We need the middle section of an underwater vehicle's dry hull, 380 mm long; x runs aft from its front end. Seawater presses at 2 MPa and each end cap pushes with 40 kN. Caps are 160 mm across, with 135.8 mm spigots 44 long. Their two 3.5 mm seals sit 28 to 41 mm in. Six M4 screws per cap lie on a 75.5 mm radius, the first horizontal in front and 30° above that behind. M6 screws lock the spigots from both sides at x = 20 and 360, and from the top at 12 and 358.

Handle screw heads, 9.5 x 2.8 mm, lie on top at 157 and 341. Bands, 16 x 0.6 mm, circle it at 58 and 265; below each, a 5 mm pin enters 4.4 mm. The belly at 302 takes a 32 x 8 mm window, its 27 x 1.5 mm seal, a 50 mm retainer (four M3 on 41 mm) and a pressed 22 mm liner with a 23.6 x 1.1 mm flange. Make 20 a year.

The caps fix 160 mm outside and a 136 mm bore, so the wall is 12 mm. In acetal, which needs no protection from seawater, a long tube of that section buckles at 2,800 × (12/74)³ / 3.5 ≈ 3.4 MPa, against 2 MPa. It is turned from thick tube, half from each end, then milled and drilled.

Each mouth is relieved to 137.6 mm for 25.5 mm, past the M6 cross holes. The seals therefore slide by their edges untouched and are squeezed only in the 136 mm bore beyond. Two slots at each end take a lever, since greased seals hold a cap firmly.

The bands lie in grooves 0.6 mm deep, flush with the skin. The belly window needs a flat seat 51 mm wide. At 25.5 mm off centre the round skin has dropped to 75.8 mm from the axis, so I mill to 75.5 mm. That leaves 7.5 mm of wall, and 1.2 mm under the retainer's threads; the pressed liner carries the hoop load across the aperture.

The part in CadQuery (millimetres):

```python
"""Hull tube."""

from math import cos, radians, sin
import cadquery as cq

CORE = {3: 2.5, 4: 3.3}  # tap drills
EDGE = 0.5  # chamfer on edges and lead-ins
HULL_R, TUBE_L = 80, 380
BORE_R, MOUTH_R = 68, 68.8  # bored through, and relieved past the cross holes
MOUTH_L, RAMP_L, MOUTH_LEAD = 25.5, 2.5, (2, 1.2)
PRY_Y, PRY_Z, PRY_SIZE = 24, 70, (3, 14)  # two slots for a lever at each seam
BOLT_R = 75.5
CAP_THREAD = 12
NOSE_BOLTS, REAR_BOLTS = range(0, 360, 60), range(30, 360, 60)  # degrees from +y toward +z
PIN_X = (20, TUBE_L - 20)
BAND_X, BAND_W, BAND_T, BAND_PLAY = (58, 265), 16, 0.6, 0.4
BAND_R = HULL_R - BAND_T
KEY_HOLE = (5.5, 5)
APERTURE = 20
RETAINER_D = 50
RETAINER_T = 10
RETAINER_PCD = 41
WINDOW_RING, WINDOW_THREAD, WINDOW_HOLE, APERTURE_L = (27, 1.5), 6.8, 7.6, 12
PORT_D = RETAINER_D + 1
BELLY_X, BELLY_SEAT = 302, 75.5
LINER_D = 22
LINER_RECESS = (23.8, 1.2)
FACE_GROOVE = {1.5: (2.1, 1.1), 2: (2.7, 1.5)}  # width and depth for each cord
TOP_SCREW_X = (12, 358)
HANDLE_X = (157, 341)
HEAD_POCKET = (12, 3.5)  # in the tube, under the handle's screws


def polar(radius, angle):
    return radius * cos(radians(angle)), radius * sin(radians(angle))


def retainer_holes():
    return [polar(RETAINER_PCD / 2, angle) for angle in range(45, 360, 90)]


def tapped(d, thread, depth, point=True):
    """A blind tapped hole down from z = 0."""
    core = CORE[d]
    profile = [
        (0, 0),
        (d / 2, 0),
        (d / 2, -thread),
        (core / 2, -thread),
        (core / 2, -depth),
        (0, -depth - 0.3 * core * point),
    ]
    return cq.Workplane("XZ").polyline(profile).close().revolve(360, (0, 0, 0), (0, 1, 0))


def face_groove(bore, cord):
    """The groove of a face O-ring, down from z = 0."""
    width, depth = FACE_GROOVE[cord]
    return (
        cq.Workplane("XY")
        .circle((bore + cord + width) / 2)
        .circle((bore + cord - width) / 2)
        .extrude(-depth)
    )


def window_seat():
    """Aperture, O-ring groove and four tapped holes, down from the seat at z = 0."""
    tool = (
        cq.Workplane("XY")
        .circle(PORT_D / 2)
        .extrude(RETAINER_T + 1)
        .union(cq.Workplane("XY").circle(APERTURE / 2).extrude(-APERTURE_L))
        .union(face_groove(*WINDOW_RING))
    )
    for x, y in retainer_holes():
        tool = tool.union(tapped(3, WINDOW_THREAD, WINDOW_HOLE, point=False).translate((x, y, 0)))
    return tool


def axial(x, y, z, way):
    """A plane whose normal points along the hull, aft (1) or forward (-1)."""
    return cq.Plane(origin=(x, y, z), xDir=(0, 1, 0), normal=(way, 0, 0))


def radial(x, angle, radius):
    """A plane whose normal points out from the hull's axis."""
    return cq.Plane(origin=(x, *polar(radius, angle)), xDir=(1, 0, 0), normal=(0, *polar(1, angle)))


def tube_mouth():
    """Bore of one tube end as (distance from the end, radius), from the end inward."""
    return [(0, MOUTH_R + MOUTH_LEAD[1]), (MOUTH_LEAD[0], MOUTH_R), (MOUTH_L, MOUTH_R), (MOUTH_L + RAMP_L, BORE_R)]


def pry_slot():
    """Astride a tube end, up from its floor at z = 0."""
    depth, width = PRY_SIZE
    return cq.Workplane("XY").slot2D(width, 2 * depth, 90).extrude(HULL_R - PRY_Z)


mouth = tube_mouth()
skin = [(TUBE_L, HULL_R - EDGE), (TUBE_L - EDGE, HULL_R), (EDGE, HULL_R), (0, HULL_R - EDGE)]
tube = (
    cq.Workplane("XY")
    .polyline([*mouth, *[(TUBE_L - x, r) for x, r in reversed(mouth)], *skin])
    .close()
    .revolve(360, (0, 0, 0), (1, 0, 0))
)

# the bands lie flush in shallow grooves
tube = tube.cut(
    cq.Workplane("XY")
    .pushPoints([(x, HULL_R) for x in BAND_X])
    .rect(BAND_W + BAND_PLAY, 2 * BAND_T)
    .revolve(360, (0, 0, 0), (1, 0, 0))
)

bolt_hole = tapped(4, CAP_THREAD, CAP_THREAD + 2).val()
for plane in [
    *[axial(0, *polar(BOLT_R, a), -1) for a in NOSE_BOLTS],
    *[axial(TUBE_L, *polar(BOLT_R, a), 1) for a in REAR_BOLTS],
]:
    tube = tube.cut(cq.Workplane(obj=bolt_hole.moved(cq.Location(plane))))

for plane in [
    *[radial(x, a, HULL_R) for x in PIN_X for a in (0, 180)],
    *[radial(x, 90, HULL_R) for x in TOP_SCREW_X],
]:
    tube = tube.cut(cq.Workplane(plane).circle(3).extrude(-(HULL_R - BORE_R + 1)))

for x in HANDLE_X:
    tube = tube.cut(cq.Workplane(radial(x, 90, HULL_R)).circle(HEAD_POCKET[0] / 2).extrude(-HEAD_POCKET[1]))

for x in BAND_X:
    tube = tube.cut(cq.Workplane(radial(x, 270, BAND_R)).circle(KEY_HOLE[0] / 2).extrude(-KEY_HOLE[1]))

for x in (0, TUBE_L):
    for turn in (0, 180):
        tube = tube.cut(pry_slot().translate((x, PRY_Y, PRY_Z)).rotate((0, 0, 0), (1, 0, 0), turn))

belly = radial(BELLY_X, 270, BELLY_SEAT)
tube = (
    tube.cut(cq.Workplane(obj=window_seat().val().moved(cq.Location(belly))))
    .cut(cq.Workplane(belly).circle(LINER_D / 2).extrude(-APERTURE_L))
    .cut(cq.Workplane(belly).circle(LINER_RECESS[0] / 2).extrude(-LINER_RECESS[1]))
)

result = tube
```
